Each wheel of a 490 g toy robot, and the idler gear above it, needs a carrier on the base's flat side. One piece must fit left and right; 200,000 a year.

Datum: the base's side, at the wheel axis; "out" is away from the base.
- Base: two 4.5 mm bosses, 3.7 high, 17.5 up and 5.8 to each side, for 2.3 × 6 screws. Ribs 2.5 high stand 6.9 to 8.3 to each side, from 1.5 to 23 up. A cheek 5.5 high begins 10.8 to the front, from 13.2 to 29.5 up.
- Wheel bush: 8.7 to 19.0 out, bore 9.4 at its outer end, widening inward by 0.6 degrees a side.
- A 6 mm axle turns on the wheel axis; its head, 8.6 × 1.5, lies against the base.
- Idler: 25.9 up, bore 5.2, hub 7.8 across at 2.8 to 11.0 out, kept by a 2.3 × 6 screw with a 7 mm flange. Its disc starts 9.4 out; a ring on it, 25.4 across, reaches in to 8.4.
- Loads: 67 N up at 21.8 out for 10 s; 30 N sideways on the idler.

The carrier is a hollow ABS moulding, 7 mm deep with 1.5 mm walls, open toward the base so that it swallows the bosses and ribs. Its mating features are the same to the front and to the back, so turning it round serves the other side.

The wheel runs on a stub 9.2 mm across at the tip, bored 6.2 for the axle. A collar of 11.6 mm at its root ends 8.5 out and gives the bush 0.2 mm of play. Just beyond the collar, 67 N × 13.3 mm = 0.89 N m makes about 14 MPa, which ABS bears for 10 s. Ribs tie the stub to the shell.

The idler's 5 mm post starts in a recess 2.6 out. That gives the full 8.2 mm hub a bearing, although the frame's face is at 7. The heads of the two screws into the base sit in counterbores. A small socket opens in one edge near the top.

CAD program (FreeCAD, mm):

```python
"""Side frame. Carries a wheel, on a hollow stub, and its idler. The same piece serves both sides, so its socket looks forward on one and back on the other.
Drawn as on the left side: x to the back, y up from the floor, z out from the robot's middle. The base's side at the wheel axis is at (0, 30, 32)."""

import math
import FreeCAD as App
import Part
from FreeCAD import Vector

WALL = 1.5
DRAFT = 0.6
FIT = 0.1  # between pieces that lie against each other
RUN = 0.2  # on the diameter of a running fit
LEAD_IN = 0.3
PILOT = 1.8
CLEAR = 2.5
HEAD_ROOM = 4.7
BOSS = 4.6
TUBE = 7.0
END_PLAY = 0.2
COARSE, SIDE_TEETH, HUB_TEETH = 1.125, 28, 18
GEAR_X = 40.7
IDLER_HUB = (34.8, 43)
IDLER_POST = 5
WHEEL_R = 30
AXLE_D = 6
STUB_D, STUB_TO = 9.2, 50.9  # the side frame's stub, on which a wheel runs
AXLE = (0, WHEEL_R)
IDLER = (0, WHEEL_R + COARSE * (SIDE_TEETH + HUB_TEETH) / 2)
BASE_X = 32
FRAME_Y, FRAME_Z, FRAME_X, SOCKET_Z = 10.5, (23, 63.5), 39, (57.7, 61.5)
FRAME_SCREWS, FRAME_SEAT = [(-5.8, 47.5), (5.8, 47.5)], 37


def outline(corners, w, inset=0.0):
    """A wire at the height w through the corners (u, v, radius) of a rectangle, anticlockwise, with its edges moved in by inset."""
    ways = [Vector(1, 0, 0), Vector(0, 1, 0), Vector(-1, 0, 0), Vector(0, -1, 0)]
    ends = []
    for k, (u, v, radius) in enumerate(corners):
        a, b = ways[k - 1], ways[k]
        point = Vector(u, v, w) + (b - a) * inset
        radius = radius - inset if radius else 0
        middle = point + (b - a) * (radius * (1 - math.sqrt(0.5)))
        ends.append((point - a * radius, middle, point + b * radius, radius))
    edges = []
    for k, (first, middle, last, radius) in enumerate(ends):
        if radius:
            edges.append(Part.Arc(first, middle, last).toShape())
        edges.append(Part.LineSegment(last, ends[(k + 1) % 4][0]).toShape())
    return Part.Wire(edges)


def rect(u0, u1, v0, v1, low=0, high=0):
    """The corners of a rectangle, with the radii of its low and its high ones."""
    return [(u0, v0, low), (u1, v0, low), (u1, v1, high), (u0, v1, high)]


def prism(corners, w0, w1):
    """The outline extruded from w0 to w1, narrowing by the draft."""
    return Part.makeLoft([outline(corners, w0), outline(corners, w1, taper(w1 - w0))], True, True)


def taper(length):
    return abs(length) * math.tan(math.radians(DRAFT))


def pins(spots, d, root, tip):
    """Bosses, or the pins that core holes: d across at the tip and wider toward the root."""
    way = Vector(0, 0, 1 if tip > root else -1)
    return [Part.makeCone(d / 2 + taper(tip - root), d / 2, abs(tip - root), Vector(x, y, root), way) for x, y in spots]


def pilots(spots, mouth, floor):
    return pins(spots, PILOT - 2 * taper(floor - mouth), mouth, floor)


def rounds(spots, d, w0, w1):
    """Short seats, without draft."""
    return [Part.makeCylinder(d / 2, w1 - w0, Vector(x, y, w0)) for x, y in spots]


def rounded(solid, radius, w):
    """The solid with its edges at the height w rounded."""
    return solid.makeFillet(radius, [e for e in solid.Edges if abs(e.BoundBox.ZMin - w) + abs(e.BoundBox.ZMax - w) < 0.01])


def cut(solid, shapes):
    for shape in shapes:
        solid = solid.cut(shape)
    return solid


corners = rect(-FRAME_Y, FRAME_Y, FRAME_Z[0], FRAME_Z[1], 5, 1.6)
inside = rect(-FRAME_Y + WALL, FRAME_Y - WALL, FRAME_Z[0] + WALL, FRAME_Z[1] - WALL, 5 - WALL, 0.4)
floor, tip, thrust = IDLER_HUB[0] - END_PLAY, IDLER_HUB[1] + END_PLAY, BASE_X + WALL + 2 * END_PLAY

part = rounded(prism(corners, BASE_X, FRAME_X), 0.6, FRAME_X)

hollow = prism(inside, BASE_X - 1, FRAME_X - WALL)
hollow = cut(hollow, pins([AXLE], STUB_D + 0.4, FRAME_X, thrust) + pins(FRAME_SCREWS, TUBE + 0.4, FRAME_X, FRAME_SEAT - 2.3))
hollow = cut(hollow, [
    prism(rect(-0.65, 0.65, FRAME_Z[0], IDLER[1]), FRAME_X, thrust + 0.3),
    prism(rect(-FRAME_Y, FRAME_Y, AXLE[1] - 0.65, AXLE[1] + 0.65), FRAME_X, thrust + 0.3),
])  # ribs to the stub
hollow = cut(hollow, [prism(rect(y - 0.6, y + 0.6, FRAME_Z[0], z - BOSS / 2 - 0.3), FRAME_X, BASE_X + END_PLAY) for y, z in FRAME_SCREWS])
hollow = cut(hollow, pins([IDLER], IDLER_POST + 6.2, FRAME_X, floor - WALL) + [prism(rect(-1.8, 1.8, IDLER[1], FRAME_Z[1]), FRAME_X, floor - 1)])
part = part.cut(hollow)

part = cut(part, pins([IDLER], IDLER_POST + 3.6, FRAME_X + 1, floor))
part = part.fuse(pins([AXLE], STUB_D + 2.4, FRAME_X - 1, GEAR_X - END_PLAY)[0])
part = part.fuse(rounded(pins([AXLE], STUB_D, FRAME_X, STUB_TO)[0], LEAD_IN, STUB_TO))
part = part.fuse(pins([IDLER], IDLER_POST, floor - 0.5, tip)[0]).removeSplitter()
part = cut(part, pins([AXLE], AXLE_D + RUN, BASE_X, STUB_TO + FIT) + pilots([IDLER], tip, floor - WALL - FIT))
part = cut(part, pins(FRAME_SCREWS, HEAD_ROOM, FRAME_X + 1, FRAME_SEAT))
part = cut(part, rounds(FRAME_SCREWS, CLEAR, BASE_X, FRAME_X) + rounds(FRAME_SCREWS, BOSS + FIT, BASE_X, FRAME_SEAT - 1.3))
part = part.cut(prism(rect(FRAME_Y - 3, FRAME_Y + 1, *SOCKET_Z), BASE_X - 1, FRAME_X - WALL - 0.2))

result = part.removeSplitter()
Part.show(result)
```
